- Covers an opening in a sloping engine bonnet, lets warm air out through at least 0.12 m², and carries the exhaust stack.
- Bonnet: rises 12.5° to the rear. The opening is 756 mm long, 559 mm wide in front and 772 mm behind. Round it lies a flat frame, 1.9 mm thick, which is screwed to the bonnet. The part stands on this frame and is welded to it.
- Room: 60 mm of bonnet is free all round. Nothing of this part may rise above the roof, 192 mm over the opening's front edge.
- Stack: vertical, 176 mm right of the middle and 120 mm behind the opening's front edge, measured level. Its lower end, 102 mm wide, goes in from above. It rests on a disc of 152 mm, held by four M6 screws on a 132 mm circle.
- Load: the stack's few kilograms, shaken.
- Rain and heat. Forty a year.

The stack needs a firm seat and the air needs area, so I make a low wedge with a large flat top. It stands 72 mm off the bonnet in front and 16 mm behind, which keeps it under the roof.

All four sides are bent down from the top in one blank of 1.9 mm DC01, so that the part itself has only its corner seams to weld. At 40 a year, laser and press brake do this without a die. The foot is welded to the frame, 10 mm outside the opening in front and at the sides, and 5 mm behind.

The top has about 340 hexagonal holes, 22 mm across flats at 26 mm pitch. They give 0.14 m², with 4 mm of metal between them. They begin behind the stack's disc, which so rests on whole sheet. The stack's hole is 109.6 mm, over 3 mm clear of its lower end all round. Four 8.7 mm holes take pressed-in M6 nuts, since nobody can reach a loose nut under the mounted cowl.

CAD program (CadQuery, mm):

```python
"""Cowl, in the robot's coordinates: x runs to the rear, y to the right, and z up from the ground.
The front edge of the bonnet's opening lies at x = -873.5, z = 1516.9."""

import math
import cadquery as cq

Y = cq.Vector(0, 1, 0)
SKIN = 1.9
FOLD_RADIUS = 1.1  # inside radius over thickness
SEAM_GAP = 0.03  # a panel stands back so far from a welded seam with another sheet, and twice as far from one within its own blank
CLINCH = {5: (6.4, 8.7, 2), 6: (8.7, 11, 4)}  # shank, body, height
ROOF = 1709
SPINE = 598
BROW_TOP = (-1017, 448, 1485)
ROOF_FRONT = (-8, SPINE, ROOF)
MESH_HOLE, MESH_PITCH = 14, 16
COWL_FOOT, COWL_BROW, COWL_CREST, COWL_TAIL = (290, 135), (269, 166, 72), (868, 16), (400, 915)
STACK = (-753, 176)
FUNNEL = (101.6, 50)


def across(a, b):
    """The plane across the robot that rises from a to b: its x runs to the rear, its y to the right."""
    rise = cq.Vector(b[0] - a[0], 0, b[2] - a[2])
    return cq.Plane((a[0], 0, a[2]), rise, rise.cross(Y))


def point(plane, u, v, w=0):
    """The point u to the right, v to the rear and w out of the plane."""
    return plane.toWorldCoords((v, u, w))


def left(p):
    return cq.Vector(p.x, -p.y, p.z)


def inset(points, normal, by):
    """An anticlockwise polygon with its edges moved inward, each (the one that starts at that point) by its own size."""
    moved = []
    for k, p in enumerate(points):
        a = (p - points[k - 1]).normalized()
        b = (points[(k + 1) % len(points)] - p).normalized()
        moved.append(p + (b * by[k - 1] - a * by[k]) * (1 / a.cross(b).dot(normal)))
    return moved


def perforation(pitch, v0, v1, half_width):
    """Staggered rows of hole centres between v0 and v1, within half_width(v) of the middle."""
    step = pitch * math.sin(math.radians(60))
    rows = int((v1 - v0) / step) + 1
    levels = [(v0 + v1 - (rows - 1) * step) / 2 + k * step for k in range(rows)]
    return [(v, u) for k, v in enumerate(levels) for u in ((n + k % 2 / 2) * pitch for n in range(-40, 41)) if abs(u) <= half_width(v)]


def sheet(corners, normal):
    """A flat piece of the blank, with its outer face on the corners."""
    outer = cq.Wire.makePolygon(corners, close=True)
    return cq.Workplane(obj=cq.Solid.extrudeLinear(outer, [], normal * -SKIN))


def fold(top, foot, seat):
    """Folds one blank: a top with a side bent down from each edge, to stand on the seat. The corners between the sides are open seams.
    Both rings of corners run anticlockwise as seen from above."""
    radius, count = FOLD_RADIUS * SKIN, len(top)
    sides = [[top[(k + 1) % count], top[k], foot[k], foot[(k + 1) % count]] for k in range(count)]
    up, *normals = [(b - a).cross(c - b).normalized() for a, b, c, *_ in (top, *sides)]
    angles = [up.getAngle(n) for n in normals]
    bends = [(radius + SKIN) * math.tan(a / 2) for a in angles]
    # the seam at corner k lies between the sides k - 1 and k
    seams = [SKIN * math.tan(normals[k - 1].getAngle(normals[k]) / 2) + 2 * SEAM_GAP for k in range(count)]

    lid = inset(top, up, bends)
    body = sheet(lid, up)
    for k, (side, normal) in enumerate(zip(sides, normals)):
        stand = SKIN / math.tan(normal.getAngle(seat.zDir))
        flat = inset(side, normal, [bends[k], seams[k], stand, seams[(k + 1) % count]])
        a, b = lid[k], lid[(k + 1) % count]
        way = (b - a).normalized()
        start = a + way * max((flat[1] - a).dot(way), 0)
        end = b + way * min((flat[0] - b).dot(way), 0)
        length = (end - start).Length
        bend = (
            cq.Workplane(cq.Plane(start, way, way.cross(up)))
            .moveTo(length / 2, -SKIN / 2)
            .rect(length, SKIN)
            .revolve(math.degrees(angles[k]), (0, -radius - SKIN), (1, -radius - SKIN))
        )
        body = body.union(bend).union(sheet(flat, normal))
    return body


BONNET = across(BROW_TOP, ROOF_FRONT)
COWL_SEAT = cq.Plane(point(BONNET, 0, 0, SKIN), BONNET.xDir, BONNET.zDir)
COWL_TOP = across(point(BONNET, *COWL_BROW).toTuple(), point(BONNET, 0, *COWL_CREST).toTuple())
STACK_V = (STACK[0] - COWL_TOP.origin.x) / COWL_TOP.xDir.x


def make_cowl():
    foot, brow, tail = point(COWL_SEAT, *COWL_FOOT), point(BONNET, *COWL_BROW), point(COWL_SEAT, *COWL_TAIL)
    crest = point(BONNET, 0, *COWL_CREST)
    # the crest's corner lies in the plane of the flank's other three
    flank = (brow - foot).cross(tail - foot)
    crest = crest + Y * (flank.dot(foot - crest) / flank.y)

    cowl = fold([brow, left(brow), left(crest), crest], [foot, left(foot), left(tail), tail], COWL_SEAT)
    return (
        cowl.copyWorkplane(cq.Workplane(COWL_TOP))
        .pushPoints(perforation(MESH_PITCH + 10, STACK_V + 95, 570, lambda v: 230 + v / 8))
        .polygon(6, (MESH_HOLE + 8) / math.cos(math.pi / 6))
        .cutBlind(-4)
        .center(STACK_V, STACK[1])
        .hole(FUNNEL[0] + 8, 4)
        .polarArray(132 / 2, 45, 360, 4)
        .hole(CLINCH[6][0], 4)
    )


result = make_cowl()
```
